Under a drone's front right arm, this piece closes the wire channel and brings the landing load up from the ground. From the arm's pivot, x runs out to the motor at x 80.3, y 5.8, and z up from the arm's underside; the ground contact must be at z -32. The channel is 10 mm wide about y 5.8, with a ledge at z 1, and opens into a round pod 18.8 mm inside, under a motor plate at z 6.5. Inboard of about x 29.5 the underside steps up by 4.5 mm over a slanted ramp. Screws of 1.4 mm join the two at x 14.3, from below into a boss ending at z 6.5, and at x 67.8, from above through a seat whose underside is at z 5.3. A light strip, 22 × 2.4 mm, shines down at x 51.9. Three motor wires leave the pod inboard, above z 3.2. Landing brings 3 N upward, or sideways in a skid. The yearly number is 50,000.

Making the leg and the cover one ABS moulding saves a joint exactly where the landing load enters. The plate is 1.0 mm thick and lies flush in the arm, following the ramp up to the root.

The leg is a hollow oval, 13.2 × 6.8 mm near the top and 7.8 × 3.7 mm at the tip, with walls of about 1.0 to 1.2 mm. It tapers downward, so its core pulls out from above. A 3 N skid across its thin side gives about 90 N mm near the top, and on that section about 2 MPa, which is little for ABS. A flare spreads the load into the plate.

The plate alone would twist under that skid. A round spigot, 18.6 mm across at its foot, therefore stands up inside the pod to the motor plate, and ribs tie it to the outer screw's boss. The spigot is cut away above z 3.2 on the inboard side, where the wires pass.

CAD program (CadQuery, mm):

```python
"""Front right cover."""

import math
import cadquery as cq

THIN = 1.0
RIB = 1.15
DRAFT = 0.7
SMALL_PILOT, SMALL_CLEAR, SMALL_HEAD, SMALL_BOSS = 1.1, 1.6, 2.9, 3.2  # for 1.4 mm thread-forming screws
LENGTH, OFFSET, RAMP, SKEW, SCREW = 80.3, 5.8, 29.5, 39, 14.3  # the front arm
ARM_WIDE = 12
ARM_HIGH = 10.5
ROOT_STEP = 4.5
RAMP_RUN = 5
POD, POD_PLATE, COVER_GAP, COVER_SEAT, COVER_FLANGE = 20.8, 6.5, 0.1, 1.3, 0.7
NECK_SCREW, NECK_SEAT, NECK_HALF, NECK_RIB = 12.5, 6.3, 4.25, 3.2  # the cover's second screw, counted from the motor
LEG_FLARE = (0.7, 1.4)  # wide, high
LEG_LONG, LEG_TOP, LEG_TIP = 32, (4.5, 6.8, 13.2), (3.5, 3.7, 7.8)  # middle beyond the motor, size along and across the arm
STRIP_FROM_POD, STRIP_LONG, STRIP_WIDE = 28.4, 22, 2.4

x, y, neck = LENGTH, OFFSET, LENGTH - NECK_SCREW


def level(px, z):
    """A workplane at height z, centred on the arm's middle line."""
    return cq.Workplane("XY", origin=(px, y, z))


def leg(sections):
    """A ruled loft through ellipses, each given as (shift, along, across), z, inset."""
    wires = [
        cq.Wire.makeEllipse(
            along / 2 - inset,
            across / 2 - inset,
            cq.Vector(x + shift, y, z),
            cq.Vector(0, 0, 1),
            cq.Vector(1, 0, 0),
        )
        for (shift, along, across), z, inset in sections
    ]
    return cq.Workplane(obj=cq.Solid.makeLoft(wires, True))


# the arm's underside steps up to the root over a slanted ramp; the skin follows it
shift = THIN * math.tan(math.atan2(ROOT_STEP, RAMP_RUN) / 2)
skin = (
    cq.Workplane("XZ")
    .polyline([
        (-60, ROOT_STEP),
        (-RAMP_RUN, ROOT_STEP),
        (0, 0),
        (120, 0),
        (120, THIN),
        (shift, THIN),
        (shift - RAMP_RUN, ROOT_STEP + THIN),
        (-60, ROOT_STEP + THIN),
    ])
    .close()
    .extrude(90, both=True)
    .rotate((0, 0, 0), (0, 0, 1), SKEW)
    .translate((RAMP, OFFSET, 0))
)

# outline inside the arm's channel, with clearance all round
half = ARM_WIDE / 2 - THIN - COVER_GAP - 0.05
cover = (
    cq.Workplane("XY")
    .polyline([
        (5.45, y - half),
        (x, y - half),
        (x, y + half),
        (4.2858, y + half),
        (1.397, 5.7391),
        (5.45, 2.6746),
    ])
    .close()
    .extrude(ROOT_STEP + 2)
    .union(level(x, 0).circle(POD / 2 - THIN - COVER_GAP).extrude(THIN))
    .intersect(skin)
)

# window for the strip
cover = cover.cut(
    level(x - STRIP_FROM_POD, 0).slot2D(STRIP_LONG + 0.2, STRIP_WIDE + 0.2).extrude(THIN)
)

# screw seat at the root
cover = (
    cover.union(
        level(SCREW, ROOT_STEP + 0.5)
        .circle((SMALL_HEAD + 1.9) / 2)
        .extrude(COVER_SEAT + COVER_FLANGE - 0.5)
    )
    .cut(level(SCREW, ROOT_STEP).circle(SMALL_HEAD / 2).extrude(COVER_SEAT))
    .cut(level(SCREW, ROOT_STEP).circle(SMALL_CLEAR / 2).extrude(ARM_HIGH - ROOT_STEP))
)

# hollow leg, flared at the root
flare, high = LEG_FLARE
outside = leg([
    (LEG_TOP, 0.3, -flare),
    (LEG_TOP, 0, -flare),
    (LEG_TOP, -high / 3, -flare / 3),
    (LEG_TOP, -high, 0),
    (LEG_TIP, -LEG_LONG, 0),
])
core = leg([(LEG_TOP, THIN + 0.2, THIN), (LEG_TIP, -LEG_LONG + 1.6 * THIN, THIN)])
tip_pocket = (
    level(x + LEG_TIP[0], -LEG_LONG)
    .rect(LEG_TIP[1] - 1.9, LEG_TIP[2] - 2.4)
    .extrude(0.4)
    .edges("|Z")
    .fillet(0.85)
)
cover = cover.union(outside).cut(core).cut(tip_pocket)

# a spigot up to the motor's plate, tied to the second screw's boss: they take the leg's side loads
rib_start, rib_end = neck - 1.5, x - 7.5
skirt = (
    level(x, THIN)
    .circle(POD / 2 - THIN - COVER_GAP)
    .extrude(POD_PLATE - THIN, taper=1)
    .cut(
        level(x - POD / 2, POD_PLATE)
        .rect(POD, 2 * NECK_HALF)
        .extrude(NECK_RIB - POD_PLATE, taper=DRAFT)
    )
    .union(level(neck, THIN).rect(RIB, 2 * NECK_HALF - 1).extrude(NECK_RIB - THIN, taper=DRAFT))
)
for side in (1, -1):
    skirt = skirt.union(
        level((rib_start + rib_end) / 2, THIN)
        .center(0, side * (NECK_HALF - 0.15 - RIB / 2))
        .rect(rib_end - rib_start, RIB)
        .extrude(NECK_RIB - THIN, taper=DRAFT)
    )
skirt = skirt.cut(
    level(x, POD_PLATE)
    .circle(POD / 2 - 2 * THIN - COVER_GAP - 0.1)
    .extrude(THIN - POD_PLATE, taper=1)
).union(level(neck, THIN).circle(SMALL_BOSS / 2).extrude(NECK_SEAT - 2 * THIN, taper=DRAFT))

# pilot hole with a lead-in
mouth = NECK_SEAT - THIN
cover = (
    cover.union(skirt)
    .cut(level(neck, mouth).circle(SMALL_PILOT / 2).extrude(-4.5))
    .cut(level(neck, mouth).circle((SMALL_PILOT + 0.5) / 2).extrude(-0.3, taper=42))
)

result = cover
```
